Six posts on each side of a tracked robot hold a 5 mm side plate parallel to the body, 126 mm away from it. At the body each post meets an M6 stud that stands out 12 mm; at the plate, an M5 × 16 screw comes through. If the whole robot rests on one track, each post takes about 35 N across its end. Two posts on each side also serve as end stops: a swinging arm with a rounded tip comes up against them from below, when its tip is 62 mm above the arm's pivot, and the post's axis is 68 mm above that pivot and, along the robot, 3.5 mm farther from it than the tip. If the robot's whole 44 kg come on one roller, the arm presses up on its post with about 470 N, 20 mm from the body. The posts stand in spray and sun. The yearly need is 2,400.

At 2,400 a year the post should need almost no machining. Hexagon bar of 6061 is sawn, faced to 126 mm and tapped at both ends, then anodised black. Its flats take a spanner, so no extra feature is cut for tightening.

The bar is 12 mm across flats, which puts a flat 6 mm below the axis, where the arm should stop. The tip meets the post 3.5 mm beside its axis, so a post that ends up turned stops the arm up to 0.6 mm early or late, which is accepted.

The M6 thread is 14 mm deep for the 12 mm stud. The M5 thread is 13 mm deep for the 11 mm of screw that passes the plate. Both cores are drilled deeper than the thread, so neither fastener bottoms before the faces meet.

With both ends held, 35 N bends the post with 35 × 63 = 2.2 N m, or about 13 MPa at the tapped end. A stop post is bent harder: even if the body alone held it, the arm's 470 N would give 470 × 20 = 9.4 N m, or about 55 MPa, under a quarter of the 240 MPa at which 6061-T6 yields.

CAD program (OpenSCAD, mm):

```openscad
// Spacer.

$fn = 96;
eps = 0.01;

PITCH = [[3, 0.5], [4, 0.7], [5, 0.8], [6, 1], [8, 1.25], [10, 1.5], [12, 1.75]];  // ISO metric coarse
BOX_Y = 140;
PLATE_Y = 266;
SPACER_AF = 12;
SPACER_L = PLATE_Y - BOX_Y;
STUD_DEEP = 14;   // tapped M6 at the box
SCREW_DEEP = 13;  // tapped M5 at the plate

// A blind thread down from z = 0, with its core drilled three pitches deeper.
module tapped_hole(d, depth) {
    pitch = lookup(d, PITCH);
    core = d - pitch;
    floor_z = -depth - 3 * pitch;
    rotate_extrude()
        polygon([
            [0, floor_z - 0.3 * core],
            [core / 2, floor_z],
            [core / 2, -depth],
            [d / 2, -depth],
            [d / 2, eps],
            [0, eps]
        ]);
}

module spacer() {
    difference() {
        linear_extrude(SPACER_L)
            circle(r = SPACER_AF / 2 / cos(30), $fn = 6);
        rotate([180, 0, 0])
            tapped_hole(6, STUD_DEEP);
        translate([0, 0, SPACER_L])
            tapped_hole(5, SCREW_DEEP);
    }
}

spacer();
```
